A child dresses a toy robot's square base as a sandwich. This is the lower slice of bread, slipped on from above without tools and kept there by what is built on top. Volume: 60,000 a year.

Zero is the middle of the base's top face, with the front toward -y. The base is 100 mm square at the top, narrows downward by 0.6° a side and is 35 high. A gear of 42.2 mm diameter stands out of its front: axis at y = -40, from z = -30 to -10, under a domed hood that rises to -3.8. An axle with a 10.4 mm flange comes up on the same axis, with the flange at +0.2 to +2. Above the flange it carries a bevel gear of 22 mm diameter, whose teeth begin at +2.8. At the back a curved bulge, 50 wide, stands out 5 mm. It holds a loudspeaker and two buttons, 19.5 to each side at z = -19, which must stay in reach. A box 70 mm square stands on the base. From its sides round housings overhang at z = +3, out to x = 51. Under each, a 10.4 mm foot reaches down to the base at x = ±40, y = 0.

The slice is a frame: a bread-shaped skirt, 1.6 mm thick, and a 2 mm rim that rests on the base's top edge. That leaves 1 mm below the round housings, which then keep it on. ABS moulding gives the shape and colour in one shot.

The outline wanders away from the square base, so eight ribs centre it on a 100.3 mm square. They are straight only near the top. Below, they open by 8°, so a child finds the way on easily. They are drawn only 0.5 mm wide, since their draft adds 0.3 to 0.5 mm. That makes them 0.8 to 1 mm thick, about 60% of the wall at most. Drawn 1 mm wide, they would be 1.3 to 1.5 mm thick, over 80% of the wall, and would show outside as sink marks.

The skirt is 23 mm deep. In front it has a window 40 mm wide with an arch for the hood; where the gear passes the wall it is about 33 mm wide. At the back an opening 54 mm wide frees bulge, buttons and loudspeaker. Its sides lean by 3°, so the core can form it without a slide. The front window has upright sides and takes one. A 23 mm cut in the rim clears the axle's flange and, by 0.5 mm all round, the bevel gear above. For the flange alone 11.4 mm would do, but the rim lies only 0.8 mm below the gear's teeth, so a slice that is lifted would rub on them before the housings stop it at 1 mm. In front of the cut, 3.2 mm of the rim remains.

CAD program (build123d, mm):

```python
"""Bottom crust. Its z = 0 is the skirt's lower edge, 23 mm below the base's top face.

BASE_TOP, BOTTOM_CRUST_Z, CRUST_WINDOW_TOP and ARCH_TOP are heights over the ground.
"""

from math import radians, tan
from build123d import *

LAND = 2.8
DRAFT, SHUT_OFF = 0.6, 3  # of walls, and of edges where the halves of a mould meet
CORNER_R = 0.8
BASE = 100
BASE_TOP = 40
OUTPUT_Y = -40
CRUST_OUTLINE = [(56.3, -55, 5), (53.5, -28, 110), (56.3, 7, 70), (54.3, 21, 1), (57.7, 33, 30), (55.3, 49, 13), (43, 57, 30), (24, 59.5, 50), (0, 54, 1)]
CRUST_OPENING = [(0, -42, 150), (43, -45.3, 7), (44.2, -27, 120), (47.6, 3, 80), (45.1, 20.5, 2), (48, 32, 25), (45.6, 45.3, 10), (27, 50.6, 45), (0, 45.1, 2)]
FACE_Y = CRUST_OUTLINE[0][1]
CRUST_WALL, CRUST_PLAY = 1.6, 0.3
CATCH_W = 1.2
BOTTOM_CRUST_Z, BOTTOM_RIM = 17, 2
CRUST_WINDOW, CRUST_WINDOW_TOP, ARCH_W, ARCH_TOP = 20, 32, 28.8, 35.7
ADD, CUT = Mode.ADD, Mode.SUBTRACT


def about(middle, size):
    return middle - size / 2, middle + size / 2


def drafted(outline, z0, z1, draft):
    solids = [Solid.extrude(face.moved(Pos(0, 0, z0)), (0, 0, z1 - z0)) for face in outline.faces()]
    foot = Plane((0, 0, z0), z_dir=(0, 0, z1 - z0))
    return [solid.draft([f for f in solid.faces() if abs(f.normal_at().Z) < 0.5], foot, draft) for solid in solids] if draft else solids


def sharp_edges(shape, inside=True):
    """The edges where two faces meet in an inside corner, or else in an outside one."""
    normals, found = {}, ShapeList()
    for face in shape.faces():
        for edge in face.edges():
            normal = face.normal_at(edge @ 0.5)
            if edge in normals and normal.cross(normals[edge]).dot(edge % 0.5) * (-1 if inside else 1) > 0.3:
                found.append(edge)
            normals[edge] = normal
    return found


def Drafted(outline, z0, z1, mode=ADD, draft=DRAFT):
    """A plan outline extruded from z0 up or down to z1, narrowing by the draft."""
    return BasePartObject(Part(drafted(outline, z0, z1, draft)), mode=mode)


def Pocket(outline, z0, z1, radius=CORNER_R):
    """A drafted hollow from its mouth z0 to its floor z1, with its inside corners rounded."""
    cores = drafted(outline, z0, z1, DRAFT)
    cores = [core.fillet(radius, [edge for edge in sharp_edges(core, inside=False) if abs(edge.center().Z - z0) > 0.1]) for core in cores]
    return BasePartObject(Part(cores), mode=CUT)


def Block(xs, ys, z0, z1, mode=ADD, radius=0, draft=DRAFT):
    """A drafted block that has its size at z0."""
    return Drafted(plan_of(xs, ys, radius), z0, z1, mode, draft)


def Boss(d, z0, z1, mode=ADD, draft=DRAFT):
    """A round boss or core from z0 to z1, narrowing by the draft to d at its tip."""
    foot, h = Plane((0, 0, z0), x_dir=(1, 0, 0), z_dir=(0, 0, z1 - z0)), abs(z1 - z0)
    return BasePartObject(Solid.make_cone(d / 2 + h * tan(radians(draft)), d / 2, h, foot) if draft else Solid.make_cylinder(d / 2, h, foot), mode=mode)


def Patch(xs, ys, mode=CUT):
    """What a rib or wall takes out of the plan of a hollow."""
    return BaseSketchObject(plan_of(xs, ys), mode=mode)


def rounded(corners):
    """A polygon through corners (x, y, radius)."""
    face = Face(Wire.make_polygon([c[:2] for c in corners]))
    for x, y, radius in corners:
        if radius:
            face = face.fillet_2d(radius, [face.vertices().sort_by_distance((x, y, 0))[0]])
    return face


def plan_of(xs, ys, radius=0):
    return rounded([(x, y, radius) for x, y in zip((*xs, *xs[::-1]), (ys[0], ys[0], ys[1], ys[1]))])


def symmetric(half):
    return rounded(half + [(-x, y, r) for x, y, r in half[::-1] if x])


def crust_inside(wall=CRUST_WALL):
    return Face(symmetric(CRUST_OUTLINE).outer_wire().offset_2d(-wall))


def crust(skirt, rim, fits, catches=()):
    """A bread-shaped frame on z = 0: a skirt, a rim round the opening, ribs that centre it on a square of that size, and a full-length rib at each catch."""
    square = about(0, fits + CRUST_PLAY)
    with BuildSketch() as room:
        add(crust_inside())
        for catch in catches:
            with Locations(catch):
                Patch((fits / 2 - 1, 62), about(0, CATCH_W))
    with BuildSketch() as between_ribs:
        add(crust_inside(CRUST_WALL - 0.05))
        with PolarLocations(0, 4):
            for along in (-31, 31):
                Patch((fits / 2 - 1, 62), about(along, 0.5))  # the draft adds 0.3 to 0.5
    with BuildPart() as ribs:  # their rounded roots run into the wall and the rim
        Drafted(crust_inside(CRUST_WALL - 0.5), skirt - 9, skirt + 0.5)
        Pocket(between_ribs.sketch, 0, skirt + 0.05)
        Block(square, square, skirt + 0.5, skirt - LAND, CUT, draft=0)
        Block(square, square, skirt - LAND, 0, CUT, draft=-8)  # leads the square in
    with BuildPart() as frame:
        Drafted(symmetric(CRUST_OUTLINE), 0, skirt + rim)
        fillet(frame.edges().group_by(Axis.Z)[-1], 1.8)
        Pocket(room.sketch, 0, skirt)
        add(ribs.part)
        Drafted(symmetric(CRUST_OPENING), skirt + rim, skirt - 1, CUT, draft=0)
        fillet(frame.faces().sort_by(Axis.Z)[-1].inner_wires()[0].edges(), 1.2)
    return frame.part


BOTTOM_SKIRT = BASE_TOP - BOTTOM_CRUST_Z


def gear_opening(reach):
    """The bottom crust's window for the output gear, with its arch over the hood; it reaches so far out of the face."""
    sill = CRUST_WINDOW_TOP - BOTTOM_CRUST_Z
    with BuildPart() as opening:
        with BuildSketch(Plane.XZ.offset(-FACE_Y - CRUST_WALL - 0.5)):
            with BuildLine():
                arch = ThreePointArc((-ARCH_W / 2, sill), (0, ARCH_TOP - BOTTOM_CRUST_Z), (ARCH_W / 2, sill))
                Polyline(arch @ 1, (CRUST_WINDOW, sill), (CRUST_WINDOW + 0.2, 0), (-CRUST_WINDOW - 0.2, 0), (-CRUST_WINDOW, sill), arch @ 0)
            make_face()
        extrude(amount=CRUST_WALL + 0.5 + reach, dir=(0, -1, 0))
    return opening.part


def rear_opening():
    """The way to the buttons and the loudspeaker."""
    with BuildPart() as opening:
        Block((-27, 27), (BASE / 2 - 1, 62), 0, BOTTOM_SKIRT, draft=SHUT_OFF)
    return opening.part


with BuildPart() as part:
    add(crust(BOTTOM_SKIRT, BOTTOM_RIM, BASE))
    add([gear_opening(1), rear_opening()], mode=CUT)
    with Locations((0, OUTPUT_Y)):
        Boss(23, BOTTOM_SKIRT + BOTTOM_RIM, BOTTOM_SKIRT, CUT)  # room for the motor axle, and for its bevel gear when the slice is lifted

result = part.part
```
